A toy robot listens through a slot in its chest while motors run in the same body. The microphone needs a holder that keeps rattle out and lets speech in.

- Microphone: a round capsule, 6 mm across and 2.7 mm long, with its inlet in the front face and two solder pads at the back.
- Pocket in the chest: 7.6 mm across at its floor, opening very slightly toward its mouth, 3.7 mm deep.
- Sound slot in the pocket's floor: 3.8 × 1.2 mm, on the centre line.
- Both are pushed in by hand from behind, with no tool and no adhesive.
- The back must stay open for two leads.
- 200,000 are needed each year.

Holding by squeeze and damping vibration both call for a soft material, so this is a silicone cup, pressed in a mould.

It is 7.8 mm across, 0.2 mm more than the pocket's floor, and its 5.7 mm bore grips the 6 mm capsule. Both fits hold by the rubber's own squeeze. The length of 3.7 mm fills the pocket: 2.7 mm for the capsule and a 1 mm front that keeps it off the hard plastic.

A 3.8 mm round hole through that front matches the slot's length, so the cup can go in at any angle without covering the slot. The front seals round the opening and keeps sound from inside the body away from the inlet. A 0.3 mm chamfer starts the cup into its pocket.

The model, in CadQuery:

```python
"""Microphone boot."""

import cadquery as cq

LEAD_IN = 0.3
MIC_SLOT = (3.8, 1.2)
MIC_H = 2.7
BOOT_D, BOOT_BORE_D, BOOT_FRONT = 7.8, 5.7, 1

boot = (
    cq.Workplane("XY")
    .circle(BOOT_D / 2)
    .extrude(-(MIC_H + BOOT_FRONT))
    .faces(">Z")
    .edges()
    .chamfer(LEAD_IN)
)
bore = (
    cq.Workplane("XY")
    .workplane(offset=-BOOT_FRONT)
    .circle(BOOT_BORE_D / 2)
    .extrude(-MIC_H)
)
opening = cq.Workplane("XY").circle(MIC_SLOT[0] / 2).extrude(-BOOT_FRONT)

result = boot.cut(bore).cut(opening)
```
